Two vertical shafts turn a winding machine's core mandrels step by step, at up to 150 rpm; one design must serve both the driven and the belt-driven station, 240 a year. Heights from the lower end are: a 16 mm bore coupling up to 22, or a 16 mm bore sensor cam from 2 to 24 with its set screw at 18; an M20 x 1 lock nut from 26 to 36; a pulley with a 20 mm bore and 6 mm key from 36 to 64; a sleeve up to 76; 6206 bearings (30 x 62 x 16) starting at 76 and 152; a 30 mm bore seal sleeve from 168; and from 197 a 30 mm bore clamp collar, into which the mandrel's shank reaches down to 220. The coupling brings up to 45 N m, and the core may be pushed sideways with 100 N at height 297.

Everything slides on from one end or the other, so the shaft is thickest in the middle and steps down both ways. A 36 mm shoulder, 60 long, separates the two 30 mm bearing seats. Below them come 20 mm for sleeve and pulley, the M20 x 1 thread and a 16 mm end.

That end fits either the coupling or the cam. A flat 1 mm deep at height 18 takes the cam's set screw. It is also the weakest section: counted as 15 mm round, it sees 16 × 45 000 / (π × 15³) = 68 N/mm², which is low for 42CrMo4. The sideways push adds less than 6 N/mm² of bending at the upper bearing.

The shaft is turned between centres, and the seats are ground in one holding, so that they share one axis. Undercuts beside the shoulder let the wheel run out and the rings seat squarely. The top ends at 219, 1 mm short of the mandrel's shank, so the two never touch inside the collar.

The part in CadQuery (millimetres):

```python
"""Index shaft."""

import cadquery as cq

def pm(size, middle=0):
    return (middle - size, middle + size)


PULLEY_L = 28
KEYS = {19: (6, 6, 3.5, 2.8), 20: (6, 6, 3.5, 2.8), 25: (8, 7, 4, 3.3)}  # DIN 6885 by shaft: width, height, depth in shaft, in hub
INDEX_BEARING_ZS = (684, 760)
INDEX_PULLEY_Z = 672
INDEX_THREAD_Z = 632
INDEX_END_Z = 608
INDEX_KEYSEAT, INDEX_FLAT = (20, INDEX_PULLEY_Z - PULLEY_L / 2 - INDEX_END_Z, 20), pm(4, INDEX_THREAD_Z - 6 - INDEX_END_Z)
COLLAR_Z = 805
COLLAR_H = 46
SHAFT_TOP = COLLAR_Z + COLLAR_H / 2 - 1  # 1 short of the mandrel's shank, which is clamped in the same collar; the collar holds 70 N m


def block(xs, ys, zs):
    size = [abs(b - a) for a, b in (xs, ys, zs)]
    return cq.Workplane("XY").box(*size, centered=False).translate((min(xs), min(ys), min(zs)))


def turned(*profile):
    """Revolves an outline of (diameter, z) about the z axis."""
    points = [(0, profile[0][1]), *[(d / 2, z) for d, z in profile], (0, profile[-1][1])]
    return cq.Workplane("XZ").polyline(points).close().revolve(360, (0, 0, 0), (0, 1, 0))


def journals(start, *steps, edge=0.5):
    """A shaft from z = start through steps of (diameter, up to z), with a lead-in wherever a ring slides up onto a larger diameter."""
    sizes, profile, z = [0, *[d for d, top in steps], 0], [], start
    for n, (d, top) in enumerate(steps, 1):
        profile += [(d - 2 * edge, z), (d, z + edge)] if d > max(sizes[:n]) else [(d, z)]
        profile += [(d, top - edge), (d - 2 * edge, top)] if d > max(sizes[n + 1:]) else [(d, top)]
        z = top
    return turned(*profile)


def keyseat(shaft, z, length, side=1):
    width, depth = KEYS[shaft][0], KEYS[shaft][2]
    return cq.Workplane("XZ", origin=(0, side * shaft / 2, z)).slot2D(length, width, 90).extrude(side * depth)


low, high = INDEX_BEARING_ZS
nut = INDEX_PULLEY_Z - PULLEY_L
steps = [(16, INDEX_THREAD_Z), (20, nut - 1), (18.4, nut + 1.5), (20, low + 1), (30, low + 14), (29.4, low + 16), (36, high), (29.4, high + 2), (30, SHAFT_TOP)]

result = (
    journals(0, *[(d, z - INDEX_END_Z) for d, z in steps])  # 30 k5 for two 6206
    .cut(keyseat(*INDEX_KEYSEAT, -1))
    .cut(block((7, 8), pm(8), INDEX_FLAT))  # flat for the cam's set screw
)
```
